Job: hold a track unit's inner plate at a fixed distance from the wall of a crawler's box, round one M10 bolt.

What it meets
- The wall's outer face (3 mm phenolic laminate, backed by aluminium) and the 5 mm aluminium track plate, 14 mm apart.
- Near by, a solid motor housing passes through the wall and holds the plate 17 mm from the aluminium behind it. If the two don't agree, the plate is pulled crooked.

What it carries
- The bolt's clamping force.
- Bending from the track, shared by two bolts. If the whole 53.8 kg stands on one track, 75 mm out from the wall, that is 20 N m each. At worst the robot is carried by the handles on its tracks: 275 N pull up on each, 171 mm out from the wall. That is 23.5 N m each. The joint must not gape.

Surroundings: outdoors, wash water. The plate's top edge runs 13 mm above the bolt's axis; nothing else near by limits its width.

800 a year.

A plain ring, turned from 6061 bar, parted off and faced to suit its wall: 14 mm where the wall is 3 mm thick. Facing matters because the motor housing beside it locates the same plate. A fixed 14 mm wouldn't make the two agree: the wall is part of the same 17 mm, and 3 mm laminate can be some 0.2 mm thick or thin, which would put the plate out by as much. So each wall is measured at its bolt holes before it goes on, and each spacer is faced to 17 mm less the thickness at its own hole, and marked for that hole. The program takes the thickness as `WALL_T` and draws the ring for the nominal 3 mm.

The outside is 28 mm and the bore 10.5, with 0.5 mm chamfers outside. That leaves a contact ring of 27 x 10.5 mm: 486 mm² in area, with a section modulus of 1,890 mm³. The 23.5 N m would open the joint at 23,500 / 1,890 = 12.4 MPa, so the bolt must pull at least 12.4 × 486 = 6.0 kN. An M10 bolt gives that comfortably. At the plate the ring stands 1 mm past the top edge and loses some 6 mm² of contact, but the lever is 14 mm shorter there, so the wall's side governs.

The wide ring also spares the laminate. A spacer only as wide as an M10 washer, 20 mm, would have less than half the contact area and press more than twice as hard.

Aluminium is light, stands the wet and cuts quickly.

CAD program (FreeCAD, mm):

```python
"""Track spacer."""

import FreeCAD as App
import Part
from FreeCAD import Vector

CLEAR = {2.5: 2.9, 3: 3.4, 4: 4.5, 5: 5.5, 6: 6.6, 8: 8.4, 10: 10.5}
LEAD_IN = 0.5
PLATE_GAP = 17  # from the aluminium behind the wall to the track plate, as the motor housing holds it
WALL_T = 3  # nominal; each spacer is faced to suit the thickness measured at its own bolt hole
SPACER_D = 28

part = Part.makeCylinder(SPACER_D / 2, PLATE_GAP - WALL_T)
rims = [e for e in part.Edges if isinstance(e.Curve, Part.Circle)]
part = part.makeChamfer(LEAD_IN, rims)

hole = Part.makeCylinder(CLEAR[10] / 2, PLATE_GAP - WALL_T + 2, Vector(0, 0, -1))
result = part.cut(hole)
Part.show(result)
```
